Each front wheel of our robot turns on an upright kingpin, and this lever turns the kingpin. The datum is the kingpin's axis. Its top is a stub 18 mm round and 11.5 mm high, with two flats 14 mm apart that face left and right, and an M6 thread in its end for a screw and a 22 mm washer. The tie rod hangs under the lever on a shoulder screw with 9 mm of M6 thread, 100 mm behind the axis and 14 mm toward the robot's middle. At worst one wheel takes the servo's whole 45 N m, in both directions, thousands of times a day. Any play shows as wander, so there should be none at the stub. Above the stub's foot, 31 mm of height is free, up to the frame's rail that the lever swings under. The right wheel is the mirror image of the left. 60 a year, indoors.

Play is the hard part. Even a broached eye with 0.04 mm over the 14 mm flats lets the lever rock by 0.2° each way, or 0.35 mm at the tie rod. So the eye is slit, and an M6 screw across the slit clamps it on the flats. The slit ends 16 mm beyond the axis and the screw sits 17 mm on the other side, so its pull of 9 to 10 kN arrives at the flats roughly doubled.

The lever is laser-cut from 12 mm S690QL, then broached, tapped and slit. At 12 mm it stands 0.5 above the stub, so the washer presses on the lever.

45 N m makes about 450 N at the tie rod. Where the slit ends, the lever is 36 mm wide and sees about 15 MPa. The weak spot is the clamp's own jaws. Beside the flats each is only 11 mm wide, and the screw pulls 11 mm beyond the flats' edge, which bends them to 420 to 470 MPa. Plain S355 yields at 355, so jaws of it would bend for good as the screw is tightened. That is why the plate is S690QL: it yields at 690, which leaves about a third in hand.

The tie rod's thread goes right through, so the same piece turned over serves the other wheel.

CAD program (FreeCAD, mm):

```python
"""Steering arm. Turned over for the other side."""

import math
import FreeCAD as App
import Part
from FreeCAD import Vector

STUB_D = 18
STUB_FLATS = 14
LEVER_T = 12  # S690QL plate: in S355 the clamp's jaws would yield
LEVER_L = 100
LEVER_IN = 14
LEVER_W, LEVER_TAIL, LEVER_FIT, PINCH_Y, SLIT_W, SLIT_END = 36, 26, 0.04, -17, 2, 16  # each lever is slit, and a screw across the slit clamps it on its flats
CLEAR = {2.5: 2.9, 3: 3.4, 4: 4.5, 5: 5.5, 6: 6.6, 8: 9}
X, Z = Vector(1, 0, 0), Vector(0, 0, 1)


def outline(points):
    """A face through points (x, y, radius), each corner rounded to its radius."""
    corners = []
    for k, (x, y, radius) in enumerate(points):
        here = Vector(x, y, 0)
        back, on = [(Vector(*points[i % len(points)][:2], 0) - here).normalize() for i in (k - 1, k + 1)]
        half = back.getAngle(on) / 2
        reach = radius / math.tan(half)
        middle = here + (back + on).normalize() * (radius * (1 / math.sin(half) - 1))
        corners.append((here + back * reach, middle, here + on * reach))
    edges = []
    for k, (start, middle, end) in enumerate(corners):
        following = corners[(k + 1) % len(corners)][0]
        edges.append(Part.Arc(start, middle, end).toShape())
        edges.append(Part.LineSegment(end, following).toShape())
    return Part.Face(Part.Wire(edges))


def clearance(m, at, way, depth):
    """Hole for a screw of thread m."""
    return Part.makeCylinder(CLEAR[m] / 2, depth + 0.5, at - way * 0.5, way)


def tap(m, at, way, depth):
    """Tapped through hole, at the thread's outer diameter."""
    return Part.makeCylinder(m / 2, depth + 0.5, at - way * 0.5, way)


def flatted(d, flats, height):
    """A round with two flats, which look along x."""
    between = Part.makeBox(flats, 2 * d, height, Vector(-flats / 2, -d, 0))
    return Part.makeCylinder(d / 2, height).common(between)


def lever_blank(pins):
    """From the clamp's square tail to the eye for the rods' pins."""
    w = LEVER_W / 2
    face = outline([
        (-w, -LEVER_TAIL, 3),
        (w, -LEVER_TAIL, 3),
        (w, SLIT_END, 20),
        (max(pins) + 16, LEVER_L + 12, 11),
        (min(pins) - 16, LEVER_L + 12, 11),
        (-w, SLIT_END, 20),
    ])
    return face.extrude(Z * LEVER_T)


def lever_eye():
    return flatted(STUB_D + LEVER_FIT, STUB_FLATS + LEVER_FIT, LEVER_T)


ARM_PINS = [-LEVER_IN]
pins = ARM_PINS

ear = (LEVER_W - SLIT_W) / 2
arm = lever_blank(pins)
arm = arm.cut(lever_eye())
arm = arm.cut(Part.makeBox(SLIT_W, LEVER_TAIL + SLIT_END, LEVER_T, Vector(-SLIT_W / 2, -LEVER_TAIL, 0)))
arm = arm.cut(clearance(6, Vector(LEVER_W / 2, PINCH_Y, LEVER_T / 2), -X, ear + SLIT_W / 2))
arm = arm.cut(tap(6, Vector(-LEVER_W / 2, PINCH_Y, LEVER_T / 2), X, ear + SLIT_W / 2))
for x in pins:
    arm = arm.cut(tap(6, Vector(x, LEVER_L, LEVER_T), -Z, LEVER_T))

result = arm
Part.show(result)
```
